A humanoid's head needs a carrier for its electronics that stands between the two eye units and reaches back over the neck. From the middle of the eyes' tilt axis, with y backward and z up: the head's frame has its top at z = -38, with M3 screws from below at y = -13.5 and 24 that reach 4 mm past it; the eye units begin 7 mm to each side; and a 13 mm belt pulley turns on the axis, with its belt running straight down. Behind the eyes the neck's clutch stands under the carrier, on an upright axis at y = 54: its lock reaches up to z = 3.5 and turns within a radius of 10 mm when the clutch slips, and the screw heads at its middle reach z = 5.1. It carries two driver boards (58 x 42 mm, M2.5 holes 50 x 34 apart), two camera boards (62 x 46, two M2.5 holes 54 x 40 apart) and a 50 g inertial unit (two M3 holes 24 apart), besides their cable clips. The camera boards weigh 25 g each, and the head may be knocked with 20 g. Five are needed a year.

Only 14 mm is free between the eyes, so the boards can't sit there side by side. I make a thin upright fin that passes above the pulley and runs back to y = 125, with the boards in pairs on its two faces.

The fin is 3 mm thick. In a knock of 20 g from the side, the 100 g at its rear, about 70 mm behind the rear post, bend it with 0.1 x 196 x 0.07 = 1.4 N m. Over a 43 mm high section that is 21 MPa, far below the yield of 6061.

It is too thin for threads in its edge, so it stands on two posts, 10 mm wide, that take the M3 screws from below and leave 2 mm to each eye unit. Between them the fin's lower edge rises to z = 9, 2.5 mm above the pulley, and the belt runs down through the gap.

The boards' holes go straight through, so one screw holds a board on each side. The camera boards' front hole has to be the upper one: low down, at y = 61 and z = 8, it would break out of the fin, whose lower edge lies at z = 9 there to pass the neck's clutch, and only one screw would hold each of these boards. So both are mounted with that hole at the top, and their holes in the fin are at y = 61, z = 48 and at y = 115, z = 8. Their lower edges, at z = 5, pass 1.5 mm above the clutch's lock; 2 mm lower, the lock would strike them when the clutch slips. The higher screw heads at its middle turn between the two boards, which stand 11 mm apart. The leads to the eyes leave at the boards' top, at z = 51, and I ask the designer of the cables to bring them down from there. A small boss gives the rear cable clip enough thread. Fin and posts are milled from one plate.

The model, in FreeCAD:

```python
"""Head spine."""

import math
import FreeCAD as App
import Part
from FreeCAD import Vector

PITCH = {2.5: 0.45, 3: 0.5}
CLEAR = {2.5: 2.9, 3: 3.4}
DRIVER_HOLES = [(u, v) for u in (-25, 25) for v in (-17, 17)]
HEAD_TOP = -38
HEAD_END = -44
FIN_HALF, SPINE_HALF = 1.5, 5
SPINE_FRONT = -17
PILLAR_STUD = 5  # a hole for a clip takes a pillar's stud, or the shorter thread of the clip's own screw
FIN_CLIP_AT, FIN_BOSS_D = (108, -10), 8  # on a boss, for the fin is too thin to be tapped
HEAD_BOARDS, CAMERA_BOARDS, IMU_AT = (23, 31), (88, 28), (108, -22)  # y, z from the eye axis; the camera boards pass 1.5 above the clutch's lock
CAMERA_HOLES = [(CAMERA_BOARDS[0] + u, CAMERA_BOARDS[1] + v) for u, v in ((-27, 20), (27, -20))]  # the front one at the top, for low down it would break out of the fin


def outline(x, *corners):
    """A polygon of (y, z) corners across the X axis; a third number at a corner rounds it."""
    points = [Vector(x, c[0], c[1]) for c in corners]
    ends = []
    for k, (corner, p) in enumerate(zip(corners, points)):
        if len(corner) == 2:
            ends.append([p])
            continue
        r = corner[2]
        a = (points[k - 1] - p).normalize()
        b = (points[(k + 1) % len(points)] - p).normalize()
        half = a.getAngle(b) / 2
        middle = (a + b).normalize()
        ends.append([p + a * (r / math.tan(half)), p + middle * (r / math.sin(half) - r), p + b * (r / math.tan(half))])
    edges = []
    for here, there in zip(ends, ends[1:] + ends[:1]):
        if len(here) > 1:
            edges.append(Part.Arc(*here).toShape())
        edges.append(Part.LineSegment(here[-1], there[0]).toShape())
    return Part.Face(Part.Wire(edges))


def bar(y0, y1, z0, z1):
    return Part.makeBox(2 * SPINE_HALF, y1 - y0, z1 - z0, Vector(-SPINE_HALF, y0, z0))


def clear(size, y, z):
    """A clearance hole through the fin."""
    return Part.makeCylinder(CLEAR[size] / 2, 2 * FIN_HALF, Vector(-FIN_HALF, y, z), Vector(1, 0, 0))


def tap(size, length, at, way):
    """A blind tapped hole, with room for the tap's lead."""
    pitch = PITCH[size]
    thread_end = length + 1.6 * pitch
    floor = thread_end + 1.6 * pitch
    r = (size - pitch) / 2
    thread = Part.makeCylinder(size / 2, thread_end, at, way)
    lead = Part.makeCylinder(r, floor, at, way)
    tip = Part.makeCone(r, 0, r * math.tan(math.radians(20)), at + way * floor, way)
    return thread.multiFuse([lead, tip]).removeSplitter()


def make_head_spine():
    """The bar between the eyes, and the fin that carries the head's boards."""
    fin = outline(-FIN_HALF, (SPINE_FRONT, 9), (SPINE_FRONT, HEAD_TOP), (-10, HEAD_TOP), (-10, 9, 4), (9, 9, 4),
                  (20, -6, 7), (20, HEAD_TOP), (28, HEAD_TOP), (28, -6, 7), (43, 9, 4),
                  (70, 9, 4), (92, -15, 3), (125, -15, 3), (125, 52, 4), (-7, 52, 4)).extrude(Vector(2 * FIN_HALF, 0, 0))
    boss = Part.makeCylinder(FIN_BOSS_D / 2, SPINE_HALF - FIN_HALF, Vector(-SPINE_HALF, *FIN_CLIP_AT), Vector(1, 0, 0))
    part = fin.multiFuse([bar(SPINE_FRONT, -10, HEAD_TOP, 5), bar(20, 28, HEAD_TOP, 8), boss]).removeSplitter()

    holes = [clear(2.5, HEAD_BOARDS[0] + u, HEAD_BOARDS[1] + v) for u, v in DRIVER_HOLES]
    holes += [clear(2.5, y, z) for y, z in CAMERA_HOLES]
    holes += [clear(3, IMU_AT[0] + u, IMU_AT[1] + 12) for u in (-12, 12)]

    # spine screws, 10 long, from below
    holes += [tap(3, 10 - (HEAD_TOP - HEAD_END), Vector(0, y, HEAD_TOP), Vector(0, 0, 1)) for y in (-13.5, 24)]

    # clips: nose, spine right, spine left, fin
    holes += [
        Part.makeCylinder(2.5 / 2, 7, Vector(0, SPINE_FRONT, -20), Vector(0, 1, 0)),
        tap(2.5, PILLAR_STUD, Vector(-SPINE_HALF, 23, -12), Vector(1, 0, 0)),
        tap(2.5, PILLAR_STUD, Vector(SPINE_HALF, 25, 5), Vector(-1, 0, 0)),
        Part.makeCylinder(2.5 / 2, SPINE_HALF + FIN_HALF, Vector(-SPINE_HALF, *FIN_CLIP_AT), Vector(1, 0, 0)),
    ]
    for hole in holes:
        part = part.cut(hole)
    return part.removeSplitter()


result = make_head_spine()
Part.show(result)
```
